A welding robot's wire feeder is live at welding voltage, up to about 100 V, and this part keeps it off the earthed steel bracket that it stands on. The feeder's foot is 108 mm long and 56 mm wide and must sit 6 mm above the bracket, so that the wire lines up with the arm; four M6 screws in insulating bushes of 9 mm outside diameter come up through the bracket and this part and thread into the foot, in a rectangle of 67 × 36 mm that is centred across the foot and starts 25 mm from its front end. The bracket is flat over a width of 64 mm between upturned edges, the feeder weighs on it with up to 150 N, metal dust and spatter settle there, and 400 a year are wanted.

The job is insulation under a clamped load, in dust that conducts. Phenolic laminate insulates, and does not creep under screws as a soft plastic would. The given gap makes it 6 mm thick.

The plate is 120 × 62 mm, so it fits the bracket's flat with 1 mm to spare at each side. It stands out 6 mm past each end of the feeder's foot and 3 mm past each side. Round the plate's outer edge, current would have to creep 3 + 6 = 9 mm from foot to bracket, and the upturned edges stand 8 mm from the foot through the air, which leaves a margin when dust settles.

The four holes are 9.3 mm and take the bushes, so no screw touches the plate. The outline is routed and the holes are drilled. A laser would char the edges, and charred laminate conducts just where the insulation is needed. The corners have 5 mm radii.

The part in build123d (millimetres):

```python
"""Feeder insulator. Routed and drilled, since a charred edge would carry the welding voltage.

The origin is on the robot's elbow axis, with x to the rear and z up: the front end of the feeder's foot lies at x = 120, the bracket's top at z = 88 and the foot's underside at z = 94.
"""

import math
from typing import NamedTuple
from build123d import *

LEAD_IN = 0.6  # chamfer at the mouth of every seat
REAMED = 0.1  # left a side for the reamer
CORNER = 10.5  # radius in milled pockets and cut windows
GROOVE = 3
SLACK, TAKE_UP = 6, 2  # travel of the plates that tighten the belts: to lay a belt over its flanges, and past its nominal length
PITCH = {3: 0.5, 4: 0.7, 5: 0.8, 6: 1, 8: 1.25, 10: 1.5, 12: 1.75, 16: 2}  # ISO metric coarse
TAP_DRILL = {3: 2.5, 4: 3.3, 5: 4.2, 6: 5, 8: 6.8, 10: 8.5, 12: 10.2}
CLEARANCE = {3: 3.4, 4: 4.5, 5: 5.5, 6: 6.6, 8: 9, 10: 11, 12: 13.5, 16: 18}
COUNTERBORE = {3: 6.5, 4: 8, 5: 10, 6: 11, 8: 15, 10: 18, 12: 20, 16: 28}
CENTRE = ((0, 0),)


def at_z(z, way=1):
    """The plane across z, with coordinates (x, y) if it looks up and (x, -y) if down."""
    return Plane((0, 0, z), x_dir=(1, 0, 0), z_dir=(0, 0, way))


def grid(xs, ys):
    return tuple((x, y) for x in xs for y in ys)


def outline(corners):
    """A flat face inside corners (u, v) or (u, v, radius)."""
    points, legs = [Vector(*c[:2]) for c in corners], []
    for k, corner in enumerate(corners):
        here = points[k]
        back, on = (points[k - 1] - here).normalized(), (points[(k + 1) % len(points)] - here).normalized()
        if len(corner) > 2 and corner[2]:
            half = math.radians(back.get_angle(on)) / 2
            run, crest = corner[2] / math.tan(half), corner[2] / math.sin(half) - corner[2]
            legs.append([here + back * run, here + (back + on).normalized() * crest, here + on * run])
        else:
            legs.append([here])
    edges = []
    for leg, following in zip(legs, legs[1:] + legs[:1]):
        if len(leg) == 3:
            edges.append(Edge.make_three_point_arc(*leg))
        if (following[0] - leg[-1]).length > 1e-6:
            edges.append(Edge.make_line(leg[-1], following[0]))
    return Face(Wire(edges))


def oblong(u0, u1, v0, v1, r=0):
    return [(u0, v0, r), (u1, v0, r), (u1, v1, r), (u0, v1, r)]


def turned(profile, frame=Location()):
    """The solid of a half section (r, z[, radius]) about the z of a frame."""
    return Solid.revolve(Plane.XZ * outline(profile), 360, Axis.Z).moved(frame)


def rod(d, z0, z1, frame=Location()):
    return Solid.make_cylinder(d / 2, abs(z1 - z0), at_z(min(z0, z1))).moved(frame)


def prism(corners, plane, length):
    return Solid.extrude(plane * outline(corners), plane.z_dir * length)


class Cut(NamedTuple):
    """A machined feature: it starts on face, whose normal looks at the tool, and goes depth into the metal."""

    kind: str  # face: open all round; seat: a bore that fits; pocket: one that clears, a window or a slot; groove: for an O-ring; drill; ream; tap
    face: Plane
    points: tuple
    d: float  # or (length, width)
    depth: float

    def on(self, frame):
        return self._replace(face=Plane(frame * self.face.location))

    @property
    def drilled(self):
        """Depth of the hole that is tapped or reamed."""
        return self.depth + (3 * PITCH[self.d] if self.kind == "tap" else 0.5)

    def solids(self):
        d, depth = self.d, self.depth
        if isinstance(d, tuple):
            tool = prism(oblong(-d[0] / 2, d[0] / 2, -d[1] / 2, d[1] / 2, min(CORNER, min(d) / 2)), at_z(-depth), depth)
        elif self.kind == "seat":
            tool = turned([(0, 0), (d / 2 + LEAD_IN, 0), (d / 2, -LEAD_IN), (d / 2, -depth), (0, -depth)])
        elif self.kind == "groove":
            tool = turned(oblong((d - GROOVE) / 2, (d + GROOVE) / 2, -depth, 0))
        elif self.kind == "tap":
            core = TAP_DRILL[d] / 2
            tool = turned([(0, 0), (d / 2, 0), (d / 2, -depth), (core, -depth), (core, -self.drilled), (0, -self.drilled)])
        elif self.kind == "ream":
            tool = turned([(0, 0), (d / 2, 0), (d / 2, -depth), (d / 2 - REAMED, -depth), (d / 2 - REAMED, -self.drilled), (0, -self.drilled - 0.3 * (d - 2 * REAMED))])
        else:
            tool = rod(d, -depth, 0)
        return [tool.moved(self.face.location * Pos(*p)) for p in self.points]


def pocket(face, d, depth, points=CENTRE):
    return Cut("pocket", face, points, d, depth)


def drill(face, d, depth, points=CENTRE):
    return Cut("drill", face, points, d, depth)


def tap(face, size, depth, points=CENTRE):
    return Cut("tap", face, points, size, depth)


def machine(cuts):
    """Takes the features off the part that is being built."""
    for cut in cuts:
        add(cut.solids(), mode=Mode.SUBTRACT)


class Screws(NamedTuple):
    """A set of ISO 4762 screws, class 12.9, fitted with thread locker: the heads bear on face, and the thread begins after grip."""

    size: int
    length: int
    face: Plane
    points: tuple
    grip: float
    gap: float = 0  # what of the grip lies between the two pieces

    def on(self, frame):
        return self._replace(face=Plane(frame * self.face.location))

    @property
    def places(self):
        return [self.face.location * Pos(*p) for p in self.points]

    def through(self, above=0):
        return drill(self.face.offset(above), CLEARANCE[self.size], self.grip - self.gap + above, self.points)

    def slots(self, way, slack=SLACK):
        """Slots that let the clamped piece slide that way to slacken its belt."""
        size = tuple(CLEARANCE[self.size] + (slack + TAKE_UP) * abs(k) for k in way)
        return pocket(self.face, size, self.grip, tuple(tuple(u - k * (slack - TAKE_UP) / 2 for u, k in zip(p, way)) for p in self.points))

    def sunk(self, depth):
        return pocket(self.face.offset(depth), COUNTERBORE[self.size], depth, self.points)

    def tapped(self, depth=None):
        return tap(self.face.offset(-self.grip), self.size, depth or math.ceil(self.length - self.grip + 2 * PITCH[self.size]), self.points)


FEEDER_SEAT = 84
BRACKET_T = 4
INSULATOR_T, FEEDER_BUSH, FEEDER_COLLAR, WASHER_T = 6, 9, 3, 1.6
FEEDER_FOOT = FEEDER_SEAT + BRACKET_T + INSULATOR_T
FEEDER_SCREWS = Screws(6, 25, at_z(FEEDER_SEAT - FEEDER_COLLAR - WASHER_T, -1), grid((145, 212), (-18, 18)), WASHER_T + FEEDER_COLLAR + BRACKET_T + INSULATOR_T)
INSULATOR = oblong(114, 234, -31, 31, 5)
INSULATOR_CUTS = [drill(at_z(FEEDER_FOOT), FEEDER_BUSH + 0.3, INSULATOR_T, FEEDER_SCREWS.points)]

with BuildPart() as plate:
    with BuildSketch(at_z(FEEDER_FOOT)):
        add(outline(INSULATOR))
    extrude(amount=INSULATOR_T, dir=(0, 0, -1))
    machine(INSULATOR_CUTS)

result = plate.part
```
